This is the bottom of a wheeled kitchen machine's cabinet; x runs right from the middle and y back from the door face. A frame of 25 mm tube stands on it, outer faces at x ±398.8 and y 34 and 898.8, and under it lie four 8 mm steel pads, 62 x 94, at x ±348, y 75 and 850, each with four M8 castor screws on 42 x 72 that end at the floor's underside. It carries five 4 l canisters and a pump on four M4 screws (84 x 60 about x -305, y 702), lets M4 screws pass from below at x -130 and 310, y 506, into a tray that rests about 9 kg there, and clears 6 mm threaded inserts at x ±386.3, y 68 and 118; the bay left of x -215 and behind y 430 gets wet, each castor takes up to 1,100 N, and 300 are needed a year.

The pads reach over 20 under the front and rear tubes and 5 under the side ones, so most of the castor force goes straight into the frame, and the floor mainly carries about 31 kg of canisters, pump and tray. Flat 1.5 mm sheet does that, and 304 stands the wash water. I cut it by laser to the frame's outline, 797.6 x 864.8, with no bends, so that it can be stitch-welded to the tubes.

All 29 holes come in the same cut. The sixteen over the castor screws are 12 across, to clear thread ends and taps. The front four lie 5 from the edge and so break out into it; the pad below still holds the thread. The inserts get 8 mm holes. The pump's four are 5.4, for M4 clinch nuts, since 1.5 mm is too thin to tap. The two tray screws have 5.5, which leaves room to line the tray up. Three 12 mm weep holes at x -245 let a leak in the wet bay run out onto the kitchen floor, where it is seen.

The model, in FreeCAD:

```python
"""Cabinet floor."""

import FreeCAD as App
import Part
from FreeCAD import Vector

SKIN = 1.2
SHEET = 1.5
CLEAR = {3: 3.4, 4: 4.5, 5: 5.5, 6: 6.6, 8: 9}
HALF_WIDTH = 400
DEPTH = 900
FLOOR_Z = 130


def within(frames, places):
    return [frame + place for frame in frames for place in places]


def corners_of(a, b):
    return [Vector(i * a / 2, j * b / 2, 0) for i in (-1, 1) for j in (-1, 1)]


def holes(places, d):
    """Plain holes under the heads of screws at these places."""
    return [Part.makeCylinder(d / 2, SHEET + 2, Vector(p.x, p.y, FLOOR_Z - 1)) for p in places]


CLINCH, RIVET_NUT_D = {3: (4.2, 6.35, 1.5), 4: (5.4, 7.9, 2)}, 6  # hole, body, height
TUBE = 25
FRAME_X = HALF_WIDTH - SKIN - TUBE / 2
FRAME_Y = (34 + TUBE / 2, DEPTH - SKIN - TUBE / 2)
BACK_Y = DEPTH - SKIN
HINGE_X = FRAME_X
HINGE_Y = 15
CASTOR_X = 348
CASTOR_Y = (75, 850)
HOOD_X = -215
BOOSTER, BOOSTER_SCREWS = Vector(-305, 702, 0), corners_of(84, 60)
CASTORS = [Vector(side * CASTOR_X, y, 0) for y in CASTOR_Y for side in (-1, 1)]
CASTOR_HOLES = corners_of(42, 72)
HINGES = [Vector(side * HINGE_X, HINGE_Y, 0) for side in (1, -1)]
HINGE_SCREWS = [Vector(0, y, 0) for y in (53, 103)]
TRAY_FOOT_SCREWS = [Vector(x, 506, 0) for x in (-130, 310)]

front_y = FRAME_Y[0] - TUBE / 2
part = Part.makeBox(
    2 * (HALF_WIDTH - SKIN), BACK_Y - front_y, SHEET, Vector(SKIN - HALF_WIDTH, front_y, FLOOR_Z)
)

cuts = holes(within(CASTORS, CASTOR_HOLES), 12)
cuts += holes(TRAY_FOOT_SCREWS, CLEAR[5])
cuts += holes(within(HINGES, HINGE_SCREWS), RIVET_NUT_D + 2)
cuts += holes(within([BOOSTER], BOOSTER_SCREWS), CLINCH[4][0])
cuts += holes([Vector(HOOD_X - 30, y, 0) for y in (480, 660, 840)], 12)  # weep holes of the plumbing bay

result = part.cut(cuts)
Part.show(result)
```
